This piece holds a robot's elbow gear in the wall of a fork and carries the gear's input shaft. Heights are from the gear's rear face, positive outward; angles are about the gear's axis.

- Gear: a pilot Ø56 stands 2.8 mm proud, with the grease space inside it. Six M5 threads lie on Ø82, from 30°.
- Wall: bore Ø94 H7, from height 1 to 9. Six M4 threads lie on Ø103, from 0°.
- Shaft: two flanged ball bearings 12 × 28 × 8, lips Ø30 × 2, with outer faces at heights 1 and 22. Only the outer one may locate the shaft.
- A plastic cover rests at height 13 on three points on Ø75, from 0°, and is fixed there.
- Grease must go in and out through M5 fittings from outside; a gun's coupler needs 15 mm across.
- Peak gear torque: 76 N m.
- 200 needed each year.

Gear, wall and shaft must share one axis, so the spigot, the gear's recess and the bearing bore are turned in one chucking, from C45. The Ø94 spigot has 0.03 mm of play in the wall, and a 4 mm rim of Ø112 seats on its face.

The bearings sit in one long boss that ends at height 20. The outer bearing has a tight N7 bore. The inner one slides in an H7 bore with 0.5 mm free under its lip, so the two cannot fight.

Grease sets the boss's diameter. The ports must open inside the gear's Ø56 pilot, so they lie at radius 25.4. A Ø35 boss then leaves 7.9 mm from their centre, enough for half a 15 mm coupler, and still 3.5 mm of metal round the bearing.

At 76 N m each wall screw carries 76 / 0.0515 / 6 = 246 N by friction. The gear's screws are sunk 5.4 mm, so their heads lie below the surface. Three blind M3 threads take the cover.

The model, in build123d:

```python
"""Elbow flange."""

import math
from collections import namedtuple
from build123d import *

WORLD = Location()
PLAY = 0.03
WIDE_PLAY = 0.12
LEAD_IN = 0.5
PITCH = {3: 0.5, 4: 0.7, 5: 0.8, 6: 1.0, 7: 1.0, 8: 1.25, 10: 1.5}
CLEARANCE = {3: 3.4, 3.5: 3.9, 4: 4.5, 5: 5.5, 6: 6.6, 8: 9}
CAP_HEAD = {3: 5.5, 4: 7, 5: 8.5, 6: 10, 8: 13, 10: 16}
Gear = namedtuple("Gear", "name ratio length flange_d flange_t body_d out_d out_t bore_d boss_d cup_d case_pcd case_n case_m out_pcd out_m out_depth hub_d shaft_in grams")
GEAR_25 = Gear("CSF-25-120-2UH", 120, 46, 107, 10, 86, 58, 16, 20, 67, 62, 96, 8, 5, 42, 8, 12, 14, 16, (410, 635, 260, 45, 150))
GEAR_20 = Gear("CSF-20-100-2UH", 100, 38, 93, 10, 72, 45, 14, 14, 56, 50, 82, 6, 5, 32, 6, 9, 12, 16, (335, 370, 145, 30, 100))
GEAR_WAIST = Gear("size 25, flat", 160, 32, 112, 9, 112, 84, 14, 24, 67, 62, 102, 10, 4, 73, 5, 8, 8, 14, (400, 660, 490, 40, 110))
GEAR_14 = Gear("size 14, flat", 100, 25, 55, 8, 55, 33, 9.5, 11, 0, 36, 49, 6, 3, 27, 3, 7, 8, 7, (75, 135, 56, 16, 38))
GEAR_BOSS = 3
GREASE_INSET = 2.6
Pulley = namedtuple("Pulley", "teeth pitch bore belt hub")
J2_PULLEYS = Pulley(28, 5, 10, 9, 0), Pulley(22, 5, 14, 9, 8)  # on the gear, on the motor
J3_PULLEYS = Pulley(30, 3, 10, 9, 0), Pulley(20, 3, 8, 9, 8)
J5_PULLEYS = Pulley(20, 3, 8, 6, 0), Pulley(20, 3, 8, 6, 12)
Ball = namedtuple("Ball", "name bore d width flange lip grams")
INPUT_BEARING = Ball("flanged ball bearing F6001-2RS C3 12x28x8", 12, 28, 8, 30, 2, 24)
PITCH_BEARING = Ball("flanged ball bearing F6800-2RS C3 10x19x5", 10, 19, 5, 21, 1, 6)
SEAT_TIGHT = 0.01
SEAT_SLIDE = 0.01
LIP_FLOAT = 0.5
Joint = namedtuple("Joint", "gear bearing pulleys inner outer rear bore_d rim_d pcd n m thick boss turn", defaults=(0,))
J2 = Joint(GEAR_25, INPUT_BEARING, J2_PULLEYS, 61, 69, 60, 108, 132, 120, 8, 5, 13, (35, 20))
J3 = Joint(GEAR_20, INPUT_BEARING, J3_PULLEYS, 59, 67, 58, 94, 112, 103, 6, 4, 13, (35, 20))
J5 = Joint(GEAR_14, PITCH_BEARING, J5_PULLEYS, 41, 47, 53, 55, 66, 60.5, 4, 3, 5, (25, 10), 30)
J5_ANGLES, GREASE_ANGLES = (50, 130, 230, 310), {GEAR_WAIST: (0, 180), GEAR_25: (40, 220), GEAR_20: (40, 220), GEAR_14: (90, 270)}  # grease goes in, and out
WAIST_PCD = 82
Stop = namedtuple("Stop", "radius angle beyond track depth")  # end stops, which this flange does not use
STOPS = {"J1": Stop(75.5, 90, 1, (59, 91), 20),
         "J2": Stop(58, 245, 1, (46.5, 69.5), 18),
         "J3": Stop(42, 270, 0.5, (37, 52), 25),
         "J5": Stop(25, 180, 1, (18, 33), 5.5)}
Dog = namedtuple("Dog", "width thick taper ends flange m screws buffer")
Sector = namedtuple("Sector", "width sweep t sink buffer")
DOGS = {"J1": Dog(20, 10, 0, (-5.5, 30.5), (20, 64, 10), 6, (-2, 22), (20, 16)),
        "J2": Dog(20, 14, 16, (-28, 0), (20, 52, 8), 6, (0, 18), (18, 20)),
        "J3": Dog(9, 16, 17, (-35, 0), (24, 36, 8), 5, (10, 11), (9, 10)),
        "J5": Sector(13, 37, 6, 2, (13, 6.5))}
CHEEK_SCREWS = 75  # the diameter on which the cover's three screws lie


def tan(degrees):
    return math.tan(math.radians(degrees))


def polar(radius, degrees, centre=(0, 0)):
    return centre[0] + radius * math.cos(math.radians(degrees)), centre[1] + radius * math.sin(math.radians(degrees))


def circle_of(pcd, count, start=0):
    return [polar(pcd / 2, start + 360 * k / count) for k in range(count)]


def chamfered(profile):
    """The corners of a turned profile; a corner (diameter, z, chamfer) becomes two."""
    points, out = [Vector(p[0] / 2, p[1]) for p in profile], []
    for k, corner in enumerate(profile):
        ends = (points[k - 1], points[(k + 1) % len(points)]) if len(corner) > 2 else ()
        out += [points[k] + (end - points[k]).normalized() * corner[2] for end in ends] or [points[k]]
    return [(p.X, p.Y) for p in out]


def turned(*profile):
    """A solid of revolution about Z through corners (diameter, z) or (diameter, z, chamfer)."""
    with BuildPart() as part:
        with BuildSketch(Plane.XZ):
            Polygon(*chamfered(profile), align=None)
        revolve(axis=Axis.Z)
    return part.part


def cut(*solids):
    add(list(solids), mode=Mode.SUBTRACT)


Drilling = namedtuple("Drilling", "kind at d depth through seat sink pitch beyond point", defaults=(True, None, 0, 0, 0, 140))


def tapped(at, m, depth, through=True, pitch=0):
    return Drilling("tapped", at, m, depth, through, pitch=pitch or PITCH[m])


def clear(at, m, depth, seat=0, sink=0):
    return Drilling("clear", at, CLEARANCE[m], depth, True, (CAP_HEAD[m] + (0.4 if m == 3 else 1), seat) if seat else None, sink)


def drilled_depth(hole):
    """How far the drill's full diameter goes."""
    if hole.through:
        return hole.depth
    return hole.depth + (hole.beyond or {"tapped": 3 * hole.pitch, "reamed": 1}.get(hole.kind, 0))


def core_of(hole):
    """The stock drill that opens a hole."""
    core = hole.d - {"tapped": hole.pitch, "reamed": 0.2}.get(hole.kind, 0)
    return round(core + 0.001, 1 if hole.kind == "reamed" or core > 3 else 2)


def hole_solid(hole):
    mouth, end = [(hole.d, 0.6)], [(hole.d, -hole.depth - 0.3 * hole.through), (0, -hole.depth - 0.3 * hole.through)]
    if hole.seat:
        mouth = [(hole.seat[0], 0.6), (hole.seat[0], -hole.seat[1]), (hole.d, -hole.seat[1])]
    if hole.sink:
        mouth = [(hole.sink, 0.6), (hole.sink, 0), (hole.d, (hole.d - hole.sink) / 2)]
    if not hole.through and hole.kind in ("tapped", "reamed", "clear"):
        core, depth = core_of(hole), drilled_depth(hole)
        end = [(hole.d, -hole.depth), *([(core, -hole.depth), (core, -depth)] if core < hole.d else []), (0, -depth - core / 2 / tan(hole.point / 2))]
    return hole.at * turned((0, 0.6), *mouth, *end)


def drill(holes):
    """Cuts the holes from the piece that is being built."""
    for kinds in (("faced",), ("bored",), ("tapped", "clear", "reamed")):
        solids = [hole_solid(hole) for hole in holes if hole.kind in kinds]
        if solids:
            cut(*solids)


def at_each(seat, points, z=0):
    return [seat * Pos(*point, z) for point in points]


def flange_screws(joint):
    return [polar(joint.pcd / 2, a) for a in J5_ANGLES] if joint is J5 else circle_of(joint.pcd, joint.n)


def case_screws(gear, tapped_ones=True):
    """The gear's flange has tapped and plain holes in turn; the waist gear's tapped ones lie further in."""
    if gear is GEAR_WAIST and tapped_ones:
        return circle_of(WAIST_PCD, 4, 45)
    return circle_of(gear.case_pcd, gear.case_n, 180 / gear.case_n * tapped_ones)


def grease_seats(gear, top):
    return at_each(WORLD, [polar((gear.boss_d or gear.cup_d) / 2 - GREASE_INSET, angle) for angle in GREASE_ANGLES[gear]], top)


def flange_profile(joint):
    """An input flange: it centres the gear in the wall, and carries the input shaft in a long boss."""
    gear, bore, wall, (boss_d, top) = joint.gear, joint.bearing.d - SEAT_TIGHT, joint.outer - joint.rear, joint.boss
    floor, slide, lip = 0 if joint is J5 else GEAR_BOSS, joint.bearing.d + SEAT_SLIDE, joint.bearing.flange + 2
    seats = [(bore, top, 0.3), (bore, (floor + top + 1) / 2), (slide, (floor + top - 1) / 2), (slide, floor + LIP_FLOAT, 0.3), (lip, floor + LIP_FLOAT), (lip, floor)]
    back = [(joint.rim_d, wall, LEAD_IN), (joint.rim_d, joint.thick, LEAD_IN), (boss_d, joint.thick), (boss_d, top, LEAD_IN), *seats]
    if joint is J5:
        return [(gear.body_d, wall, LEAD_IN), *back, (gear.body_d, 0)]
    spigot = joint.bore_d - (WIDE_PLAY if joint is J2 else PLAY)
    return [(gear.boss_d, 0, LEAD_IN), (spigot, 0, 1), (spigot, wall), *back, (gear.boss_d, GEAR_BOSS)]


PITCH_DOG_SCREWS = [polar(GEAR_14.case_pcd / 2, STOPS["J5"].angle + side * J5.turn) for side in (-1, 1)]


def flange_holes(joint):
    top, gear = joint.thick, joint.gear
    holes = [*[clear(at, joint.m, top - joint.outer + joint.rear) for at in at_each(WORLD, flange_screws(joint), top)],
             *[clear(at, gear.case_m, top, 0 if joint is J5 else gear.case_m + 0.4) for at in at_each(Rot(0, 0, joint.turn), case_screws(gear), top)]]
    if joint is J5:
        return holes + [tapped(at, 3, top) for at in grease_seats(gear, top)] + [clear(at, gear.case_m, top, DOGS["J5"].sink) for at in at_each(WORLD, PITCH_DOG_SCREWS, top)]
    return holes + [tapped(at, 5, top - GEAR_BOSS) for at in grease_seats(gear, top)] + [tapped(at, 3, 6, False) for at in at_each(WORLD, circle_of(CHEEK_SCREWS, 3), top) if joint is J3]


profile = flange_profile(J3)
holes = flange_holes(J3)
cutters = ()

with BuildPart() as part:
    add(turned(*profile))
    if cutters:
        cut(*cutters)
    drill(holes)

result = part.part
```
